- A shield for the inboard side of a robot's right knee, so that fingers and cables stay out of the moving links.
- Datum: the knee axis and the thigh's middle plane. Measure up toward the hip, rearward, and inboard.
- It mounts on the fork's arm, whose flat face is 23 inboard. M3 threads are at 43 up, 4 rearward, and 23 up, 4.5 rearward.
- The knee pin's cap, 13 across, stands out to 25.5 inboard on the knee axis.
- A link pin's cap, also 13 across, reaches 25.7 inboard. It swings from 49 up and 38 rearward in the deepest squat, behind the shield, to 8 below the knee axis and 32 rearward with the leg straight. In the normal crouch it is 36 up and 43 rearward, where a 2 mm key must reach its screw.
- The thigh's shell ends 55 up.
- In the deepest squat a bracket on the shank comes up to these corners (up, rearward): 15, 14; 28, 33; 25, 44.
- An arm on that bracket then passes over the shield's outside. Its near face is 30 inboard, and it reaches 38 up at 34 rearward.
- Load: only knocks and handling.
- Make 20 a year.

The link pin's cap sets the depth: it reaches 25.7 mm, so the shield's inner face lies at 26.3 mm and the cap passes 0.6 mm behind it. A 3.3 mm pad bridges the space to the fork's arm, and the shield itself is 3 mm thick, which leaves 0.7 mm to the arm on the shank's bracket.

I mill pad and plate together from 6061. A flat sheet on loose spacers would be cheaper to cut, but it would add small parts to a joint that students open.

The outline starts 0.5 mm below the thigh's shell and ends 13 mm above the knee axis, clear of the knee pin's cap. To the rear it reaches over the link pin. Its lower edge is hollowed between the two, because the shank's bracket comes up there in the squat.

The shield doesn't keep fingers out in every pose. With the leg straight, the middle of the link pin's cap is 41 mm below the shield's edge, and as the knee bends the cap slides back in with a gap of only 0.6 mm, which can crush a finger. The bracket needs the room below, so a longer shield won't do. The outside therefore carries a 12 mm pinch warning, a yellow label with the sign for crushed hands, ISO 7010 W024. It lies in a recess 0.3 mm deep, below the face and above the reach of the bracket's arm. The robot's instructions must keep hands off the knee until the drives are off and the leg has come to rest. Neither closes the gap, so whether the robot may run with the risk that is left is the lead engineer's choice.

Two countersunk M3 screws leave the outside smooth. A 4 mm hole lines up with the link pin in the normal crouch, so its screw can be tightened with the shield in place.

The part in CadQuery (millimetres):

```python
"""Right knee cheek. Stands on the fork's inboard arm, short of the knee shaft's cap, and lets the link pin pass under it.
x points inboard from the thigh's middle plane, y to the thigh's front, z down from the hip; the knee axis lies at y = 18, z = 249."""

import cadquery as cq

CLEARANCE = {2: 2.4, 2.5: 2.9, 3: 3.4, 4: 4.5, 5: 5.5, 6: 6.6, 8: 9}
SUNK_HEAD = 2.24  # times the thread, ISO 10642
LINK_PIN = (-25, 213)
MOUTH = 194
ROD_T = 6
ROD_X = 17
FORK_HALF = 23
PIN_CAP_T = 2.5
END_PLAY = 0.2
FORK_REAR = 6
SIDE_PLATE_X, SIDE_PLATE_T = ROD_X + ROD_T + END_PLAY, 3
CHEEK_X, CHEEK_SCREWS = SIDE_PLATE_X + PIN_CAP_T + 0.6, [(14, 206), (13.5, 226)]
WARNING_AT, WARNING_D, WARNING_SUNK = (-6, 203.5), 12, 0.3  # the pinch warning, a round label


def side_view(x):
    """The plane across x: u is y, v is z."""
    return cq.Workplane("YZ", origin=(x, 0, 0))


def plate(x, thickness, *corners):
    """A plate that stands on the plane across x: corners (u, v) or (u, v, radius)."""
    body = side_view(x).polyline([c[:2] for c in corners]).close().extrude(thickness)
    for u, v, radius in (c for c in corners if len(c) > 2):
        corner = cq.selectors.NearestToPointSelector((x + thickness / 2, u, v))
        body = body.edges("|X").edges(corner).fillet(radius)
    return body


top, face = MOUTH + 0.5, CHEEK_X + SIDE_PLATE_T
cheek = plate(CHEEK_X, SIDE_PLATE_T, (22, top, 1), (21, 236, 3), (7, 236, 2), (1, 215, 3), (-12, 215, 3), (-18, 218, 4), (-31, 217.5, 5), (-31, 205, 6), (-22, top, 4))
cheek = cheek.union(
    plate(FORK_HALF, CHEEK_X - FORK_HALF, (21.5, top + 0.5, 1), (20.5, 235.5, 3), (8, 235.5, 2), (FORK_REAR + 0.5, 222), (FORK_REAR + 0.5, top + 0.5, 1))
)
cheek = (
    cheek.copyWorkplane(side_view(face))
    .pushPoints(CHEEK_SCREWS)
    .cskHole(CLEARANCE[3], SUNK_HEAD * 3, 90)
    .pushPoints([LINK_PIN])
    .hole(4)  # a key reaches the link pin's screw through it
    .pushPoints([WARNING_AT])
    .hole(WARNING_D + 0.4, WARNING_SUNK)  # flat-bottomed; the label lies in it, below the face
)

result = cheek
```
